This is the foot of a robot arm: it holds the first joint's drive and stands on a steel plate. 200 a year.

Z is up from the plate's top; everything is centred on the joint's axis.
- Plate: a 244 mm opening, eight M12 threads on a 266 mm circle, the first 22.5° from straight ahead, and on the same circle a sliding-fit hole behind and a slot ahead for 8 mm pins. Sheet round the foot leaves 298 mm.
- Drive: 226 mm across, resting on a face at Z 17 and reaching 47 mm up, held by twelve M10 screws on 204 mm. Its motor, 146 mm across, hangs below.
- A shaft seal, 226 mm outside, sits at Z 88 to 98. The turning part begins at Z 100.
- Below, a 236 mm cover closes the housing at Z -120 with four M5 screws on 218 mm.
- Two M20 cable glands face forward at Z -73, 30° apart.
- Loads: up to 2,370 N·m in torque and as much in tilting. Site dust and splashes.

The housing is a barrel with a ring inside for the drive and a ring outside for the plate. Turned from solid it would start as a 40 kg billet, and 200 a year do not pay for a die. It is sand cast in A356 with a cored room, then milled at seats and threads, and painted.

The main choice is where the two rings lie. The foot, 292 mm across and 20 mm thick, stands directly outside the drive's 20 mm seat, so the load crosses from one to the other without bending the barrel. Tilting pulls the worst foot screw with 4 × 2,370 / (8 × 0.266) = 4.5 kN, little for an M12.

Above the seat, 5 mm of wall surrounds the 226 mm bore for drive and seal. Below it the wall is 8 mm, and at the bottom it thickens to an 18 mm rim that takes the cover's M5 threads, 14 mm deep. The barrel is 236 mm across, with a slight swelling to 240 mm at the foot, so it drops through the plate's opening.

On the bare round of the barrel a gland's 24 mm face would stand 0.6 mm clear at its sides and let splashes in, so each gland hole has a spot face 30 mm across and 1 mm deep. That leaves 7 mm of wall for the thread.

The model, in CadQuery:

```python
"""Base housing, drawn upside down: z = 0 is the drive's seat and z runs down, so the plate's top is at z = 17. +x is forward."""

import cadquery as cq

CLEAR = {12: 13.5}
DOWEL_SEAT = 7.98  # grips an 8 m6 pin
LEAD_IN = 0.5

# Size 58 gear: its bearing takes the shoulder's moment
gear_d, gear_pcd = 226, 204
bolt_d, bolt_count = 10, 12
board = 146

# Base
d, front, end = 236, -82, 137
wall, rim, seat = 8, 18, 20
waist, boss = d, 240
foot, top, under = 292, -3, 17
foot_pcd = 266
screw_pcd = 218
ways = ((-15, 90), (15, 90))
way_d, spot_face, spot_deep = 20, 30, 1

seat_bore = board + 3
inside, mouth = d - 2 * wall, d - 2 * rim
room_fillet = 3


def drill(d, start, end, pcd, count, angle=0):
    """Holes on a bolt circle; one of a thread's own diameter is tapped."""
    return (
        cq.Workplane("XY", origin=(0, 0, start))
        .polarArray(pcd / 2, angle, 360, count)
        .circle(d / 2)
        .extrude(end - start)
    )


# The body, with the swelling that the base's foot stands out from
body = (
    cq.Workplane("XZ")
    .polyline([
        (0, front),
        (waist / 2, front),
        (waist / 2, top - 18),
        (boss / 2, top - 7),
        (boss / 2, under + 7),
        (d / 2, under + 11),
        (d / 2, end),
        (0, end),
    ])
    .close()
    .revolve(360, (0, 0, 0), (0, 1, 0))
)
plate = cq.Workplane("XY", origin=(0, 0, top)).circle(foot / 2).extrude(under - top)

# The drive's seat and the cored room behind it
seat_and_room = (
    cq.Workplane("XZ")
    .moveTo(0, front)
    .lineTo((gear_d + 1) / 2, front)
    .lineTo(gear_d / 2, front + LEAD_IN)
    .lineTo(gear_d / 2, 0)
    .lineTo(seat_bore / 2, 0)
    .lineTo(seat_bore / 2, seat)
    .lineTo(inside / 2 - room_fillet, seat)
    .tangentArcPoint((inside / 2, seat + room_fillet), relative=False)
    .lineTo(inside / 2, end - rim - 10)
    .lineTo(mouth / 2, end - rim)
    .lineTo(mouth / 2, end)
    .lineTo(0, end)
    .close()
    .revolve(360, (0, 0, 0), (0, 1, 0))
)

part = (
    body.union(plate)
    .cut(seat_and_room)
    .cut(drill(bolt_d, 0, seat + 4, gear_pcd, bolt_count, 180 / bolt_count))
    .cut(drill(CLEAR[12], top, under, foot_pcd, 8, 22.5))
    .cut(drill(DOWEL_SEAT, top, under, foot_pcd, 2))  # dowels
    .cut(drill(5, end - 14, end, screw_pcd, 4, 45))  # cover screws
)

for angle, z in ways:
    gland = cq.Workplane("YZ", origin=(d / 2 - 2 * wall, 0, z)).circle(way_d / 2).extrude(2 * wall)
    # a flat for each gland to seal on
    flat = cq.Workplane("YZ", origin=(d / 2 - spot_deep, 0, z)).circle(spot_face / 2).extrude(spot_deep + 1)
    part = part.cut(gland.rotate((0, 0, 0), (0, 0, 1), angle))
    part = part.cut(flat.rotate((0, 0, 0), (0, 0, 1), angle))

result = part
```
